Task: keep the handles of a hand riveter shut in a toolbox. The catch turns on the fixed handle and hooks behind the end of the moving one. Datum: its own turning axis.

- It turns in a soft plastic lug, 8 mm wide and 3.5 mm in radius, with a 1.55 mm cross hole. The hole is meant to be stretched by about 0.25 mm, so that the catch stays where it is put.
- The moving handle's end is 22 mm wide. Squeezed fully shut, its front face is 20 mm from the axis, and the nub that the catch hooks behind passes 42 mm from it.
- Released, the handle may spring back by up to 10 mm and then pulls with 8 N.
- A hard squeeze with the catch on mustn't force it out of the lug.

It should fit and come off without tools. Damp, knocks from other tools. 100,000 a year.

A single loop of 1.8 mm spring wire does it: the wire is its own hinge, arms and hook. Its two ends point inwards, almost meet inside the lug, and are sprung apart to fit. It is bent on a wire former, then nickel plated and baked.

The cross bar's centre lies 45 mm from the axis, its inner side 44 mm, so it passes the nub with 2 mm to spare when the handles are squeezed.

The loop is 24.5 mm wide between wire centres, 22.7 mm inside, for the 22 mm handle. At that width all the way, over 7 mm of bare wire would stand between each arm and the lug. So near the lug the loop narrows to 13 mm. It has its full width again 19 mm from the axis; the handle comes no nearer than 20 mm, so a squeeze can't wedge the arms apart.

All bends have a 3.6 mm centre radius, twice the wire.

The model, in CadQuery:

```python
"""Latch."""

import math

import cadquery as cq

LATCH_WIRE = 1.8
LATCH_L = 45
LATCH_BEND = 2 * LATCH_WIRE  # the tightest that spring wire bears
LATCH_NARROW, LATCH_WIDE, LATCH_JOG = 13, 24.5, (11.5, 17.5)


def mirrored(side):
    """The corners of one side, then those of the other."""
    return side + [(-c[0], *c[1:]) for c in reversed(side)]


LATCH_PATH = mirrored([(0.3, 0), (LATCH_NARROW / 2, 0), (LATCH_NARROW / 2, LATCH_JOG[0]), (LATCH_WIDE / 2, LATCH_JOG[1]), (LATCH_WIDE / 2, LATCH_L)])

path = cq.Workplane("XY").moveTo(*LATCH_PATH[0])
for before, corner, after in zip(LATCH_PATH, LATCH_PATH[1:], LATCH_PATH[2:]):
    p = cq.Vector(*corner)
    back = (cq.Vector(*before) - p).normalized()
    ahead = (cq.Vector(*after) - p).normalized()
    setback = LATCH_BEND / math.tan(back.getAngle(ahead) / 2)
    start, end = p + back * setback, p + ahead * setback
    path = path.lineTo(start.x, start.y).tangentArcPoint((end.x, end.y), relative=False)
path = path.lineTo(*LATCH_PATH[-1])

result = (
    cq.Workplane("YZ", origin=(LATCH_PATH[0][0], 0, 0))
    .circle(LATCH_WIRE / 2)
    .sweep(path)
)
```
